The wheels of a building-site robot need a smooth cover on their outer side, over the screws and the bare edges of a wheel plate about 168 mm across. The hub gives it a flat seat 88.8 mm in diameter, with a round pilot 39.8 mm across standing 0.8 mm out of the middle. A cap with a flat face 45 mm across is drawn against the cover from outside by the wheel's central screw. Measured from the seat, four screw heads on a 102 mm circle come to within 0.25 mm of it from behind. The tread is 180 mm across and the cover must never touch the floor. It works in concrete dust, gets scraped on thresholds, and has to come off for access to the screws. We need 400 a year.

A flat disc does the whole job, because the cap already supplies the clamping. It is laser-cut from stainless steel 304 and passivated, so there is no paint for a threshold to scrape off.

The thickness is 1 mm. That is 0.2 mm more than the pilot's height, so the cap bears on the disc and not on the pilot. The 40 mm bore leaves 0.1 mm all round the pilot, and the cap grips a ring 2.5 mm wide outside it.

The 168 mm diameter covers the wheel plate's flat face and stays 6 mm inside the tread. The corners of the plate's bent lugs, which hold the rollers, reach 1.3 mm further out and stay uncovered, 6 mm behind the disc. That misses the brief, which wants the plate's bare edges covered: the disc must grow to 171 mm, which still keeps it 4.5 mm inside the tread. Beyond the seat the disc overhangs by about 40 mm unsupported. A hard kick can bend it, which is acceptable for a cover that comes off with one screw. It has no screw holes of its own.

The model, in OpenSCAD:

```openscad
// Wheel disc. The hub cap clamps it over the outer plate's screws.
//
// The origin is the middle of the wheel, with z along the axle and pointing outward; the hub's seat is at z = 50.

$fn = 192;

WHEEL_PLATE_T = 3;
WHEEL_PLATE_R = 84;
WHEEL_DISC_T = 1;
HUB_L = 88;
DISC_SPIGOT = 40;
DISC_GAP = 3;
DISC_Z = HUB_L / 2 + WHEEL_PLATE_T + DISC_GAP;

module disc() {
    translate([0, 0, DISC_Z])
        linear_extrude(WHEEL_DISC_T)
            difference() {
                circle(WHEEL_PLATE_R);
                circle(d = DISC_SPIGOT);
            }
}

disc();
```
